- Lets a rocker beam swing on a fixed shaft under a heavy vehicle's wheel unit.
- Shaft: 69.88 mm, hard chromed, with grease fed through it. The grease comes out of a 6 mm hole on top, 19 from the datum into the beam.
- Beam: bore 80 H7, 39 deep, measured from a spot face on its inner side. That spot face is the datum.
- A fixed leg faces the datum at 6 mm; both faces are 104 across.
- Radial load 65 kN, always upward from the beam; thrust toward the leg up to 16 kN when the wheels pull.
- Motion: ±4°, slow, many small swings.
- Dust and splashes from the floor.
- 160 are needed each year.

Slow, small swings under load suit a greased plain bush better than rollers, which would dent their tracks. Phosphor bronze runs well on chrome: 65 kN on 70 × 36.5 is 25 MPa.

A flange takes the thrust, so no separate washer can get lost. It is 100 across and 5.5 thick, which leaves 0.5 of play in the 6 mm gap. 16 kN on its face gives about 4 MPa.

The outside is 80.065, a press fit that keeps the bush from turning in the beam. Pressing closes the bore by about as much, from 70.00 to 69.935, and leaves some 0.055 on the shaft for grease.

A ring groove in the bore leads the grease round to the loaded side. In a plain bore the load closes the play under the shaft, and grease from the hole on top doesn't get there. The groove is 6 wide and 1.5 deep, with its middle 19 from the datum, over the hole. It takes the length that carries the load from 42.5 to 36.5, and the pressure from 22 to 25 MPa, which the bronze still bears.

It is turned from bronze tube, with bore, outside and flange in one chucking so that they run true. Chamfers of 1 lead it into the beam and onto the shaft.

The part in build123d (millimetres):

```python
"""Rocker bush. Its outside is s6, in an H7 bore. z runs into the beam, and the datum, the beam's spot face, is at z = 1"""

import math
from build123d import *

PIVOT_D = 70
BUSH_PRESS = 0.065
BEAM_T = 40
THRUST_D = 100
THRUST_T = 5.5
BEAM_FACE = 1
PIVOT_BUSH_D = 80
GROOVE_R = PIVOT_D / 2 + 1.5
GROOVE_Z = (BEAM_T / 2 - 3, BEAM_T / 2 + 3)  # over the shaft's grease hole


def chamfered(outline):
    """Corners (r, z) or (r, z, chamfer) as plain points."""
    points = []
    for before, here, after in zip([outline[-1], *outline], outline, [*outline[1:], outline[0]]):
        if len(here) == 2:
            points.append(here)
            continue
        for other in (before, after):
            share = here[2] / math.dist(here[:2], other[:2])
            points.append((here[0] + (other[0] - here[0]) * share, here[1] + (other[1] - here[1]) * share))
    return points


def section(outline):
    """Half of a round piece's section, to revolve about z."""
    with BuildSketch(Plane.XZ) as half:
        Polygon(*chamfered(outline), align=None)
    return half.sketch


PIVOT_BUSH = [(PIVOT_D / 2, BEAM_FACE - THRUST_T, 1), (THRUST_D / 2, BEAM_FACE - THRUST_T), (THRUST_D / 2, BEAM_FACE), ((PIVOT_BUSH_D + BUSH_PRESS) / 2, BEAM_FACE),
              ((PIVOT_BUSH_D + BUSH_PRESS) / 2, BEAM_T, 1), (PIVOT_D / 2, BEAM_T, 1),
              (PIVOT_D / 2, GROOVE_Z[1]), (GROOVE_R, GROOVE_Z[1]), (GROOVE_R, GROOVE_Z[0]), (PIVOT_D / 2, GROOVE_Z[0])]
outline = PIVOT_BUSH

with BuildPart() as piece:
    revolve(section(outline), Axis.Z)

result = piece.part
```
